In a petrol-driven pressure washer this shaft turns the engine's rotation into 9 mm strokes of three plungers, a third of a turn apart. Measured from the engine's face, the engine's 19.05 mm shaft with its 4.76 mm key ends inside it at 61.5 mm, a 30 mm lip seal runs on it from 51 to 58 mm, ball bearings carry it at 62 to 75 mm (30 mm bore) and 160 to 174 mm (20 mm bore), and one-piece rods with 30 mm eyes, 12 mm wide, sit at 88, 118 and 148 mm and must go on from the far end. DIN 471 circlips hold the bearings from outside, 30 x 1.5 mm against the face at 62 mm and 20 x 1.2 mm against the one at 174 mm, and a loose spacer ring fills the 5 mm between the last eccentric, which ends at 155 mm, and the far bearing. It carries 12.4 N m and rod forces of 2,340 N, two at a time, at 3,400 rpm in splashed oil; the yearly need is 6,000.

One-piece rods decide the shape. They have to travel over the eccentrics, so the necks must lie within the eccentrics' outline and be longer than a rod is wide.

The eccentrics are 29.96 mm across with a throw of 4.5 mm, which leaves 10.5 mm from the shaft's axis to their near side. A neck of 20 mm diameter just fits inside that. The necks are 16 mm long, so a 12 mm rod can shift across and turn to the next eccentric.

Two loaded rods bend the inner necks with 75 N m: 75,000 / 785 = 96 MPa before the notch effect. I use 42CrMo4, hardened and ground, with 1 mm fillets at those necks.

The drive end is hollow, bored 19.08 mm for the engine's shaft. Its slotted keyway ends in a 24 mm groove, which gives the tool room to run out. The seal's track is 29.9 mm, slightly under the 30.01 mm bearing seat, so the bearing slides over it freely.

The model, in OpenSCAD:

```openscad
// Eccentric shaft.

$fn = 96;
eps = 0.01;

ENGINE_SHAFT = 19.05;
ENGINE_SHAFT_L = 61.5;
KEY = 4.76;
THROW = 4.5;
PITCH = 30;
MIDDLE = 118;
CYLINDERS = [for (k = [-1:1]) MIDDLE + k * PITCH];
PHASES = [120, 0, 240];
CAM_D = 30;
CAM_W = 14;
NECK_D = 20;
ROD_W = 12;
NECK_R = 1;
// 6006 and 6204: bore, outside, width
DRIVE_BEARING = [30, 55, 13];
FAR_BEARING = [20, 47, 14];
SHAFT_START = 12;
DRIVE_X = 62;
FAR_X = 160;
SHAFT_END = 178;
KEYWAY_END = 57;

// A body of revolution from a closed run of [diameter, z].
module turned(profile) {
    rotate_extrude()
        polygon([for (p = profile) [p[0] / 2, p[1]]]);
}

// The same from an outline that is closed along the axis.
module solid(outside) {
    turned(concat([[0, outside[0][1]]], outside, [[0, outside[len(outside) - 1][1]]]));
}

module rod(d, z0, z1) {
    translate([0, 0, z0])
        cylinder(d = d, h = z1 - z0);
}

SHAFT_BORE = ENGINE_SHAFT + 0.03;
BORE_END = ENGINE_SHAFT_L + 1.5;
JOURNAL_D = CAM_D - 0.04;
KEYWAY_W = KEY + 0.02;
KEYWAY_H = (ENGINE_SHAFT + KEY) / 2 - 0.2;
CAMS = [for (i = [0:2]) [THROW * cos(PHASES[i]), THROW * sin(PHASES[i]), CYLINDERS[i]]];
DRIVE_SHOULDER = DRIVE_X + DRIVE_BEARING[2];
FAR_CLIP = FAR_X + FAR_BEARING[2];
RUN_OUT = [24, KEYWAY_END, KEYWAY_END + 3];
SHAFT_GROOVES = [
    [28.6, DRIVE_X - 1.6, DRIVE_X],
    [29, DRIVE_SHOULDER - 2, DRIVE_SHOULDER],
    [19, FAR_CLIP, FAR_CLIP + 1.3]
];
DRIVE_END = [
    [27.5, SHAFT_START],
    [29.9, SHAFT_START + 3],
    [29.9, DRIVE_X - 1],
    [30.01, DRIVE_X - 1],
    [30.01, DRIVE_SHOULDER],
    [35, DRIVE_SHOULDER],
    [35, DRIVE_SHOULDER + 3]
];
// no shoulder: the rods go on over this end
FAR_END = [[20.01, FAR_X - 3], [20.01, SHAFT_END - 1], [18, SHAFT_END]];
CAM = [[JOURNAL_D, -CAM_W / 2], [JOURNAL_D, ROD_W / 2], [JOURNAL_D - 0.8, CAM_W / 2]];

// At one cheek of a cam. It stays within the cheek's outline, so that the rods pass.
module neck_fillet(cam, way) {
    cheek = CAM[way < 0 ? 0 : len(CAM) - 1];
    d = cheek[0];
    root = cam[2] + cheek[1];
    intersection() {
        solid(concat(
            [[NECK_D + 2 * NECK_R, root - way * eps]],
            [for (i = [0:24]) let (a = i * 90 / 24)
                [NECK_D + 2 * NECK_R * (1 - sin(a)), root + way * NECK_R * (1 - cos(a))]]
        ));
        translate(cam)
            solid([[d, -CAM_W], [d, CAM_W]]);
    }
}

module keyway() {
    translate([-KEYWAY_W / 2, 0, SHAFT_START - eps])
        cube([KEYWAY_W, KEYWAY_H, KEYWAY_END - SHAFT_START + 2 * eps]);
}

module shaft() {
    difference() {
        union() {
            solid(concat(
                DRIVE_END,
                [[NECK_D, DRIVE_END[len(DRIVE_END) - 1][1]], [NECK_D, FAR_END[0][1]]],
                FAR_END
            ));
            for (cam = CAMS)
                translate(cam)
                    solid(CAM);
            for (i = [0:1])
                neck_fillet(CAMS[i], 1);
            for (i = [1:2])
                neck_fillet(CAMS[i], -1);
        }
        for (g = SHAFT_GROOVES)
            turned([[g[0], g[1]], [32, g[1]], [32, g[2]], [g[0], g[2]]]);
        rod(SHAFT_BORE, SHAFT_START - eps, BORE_END);
        rod(RUN_OUT[0], RUN_OUT[1], RUN_OUT[2]);
        keyway();
    }
}

shaft();
```
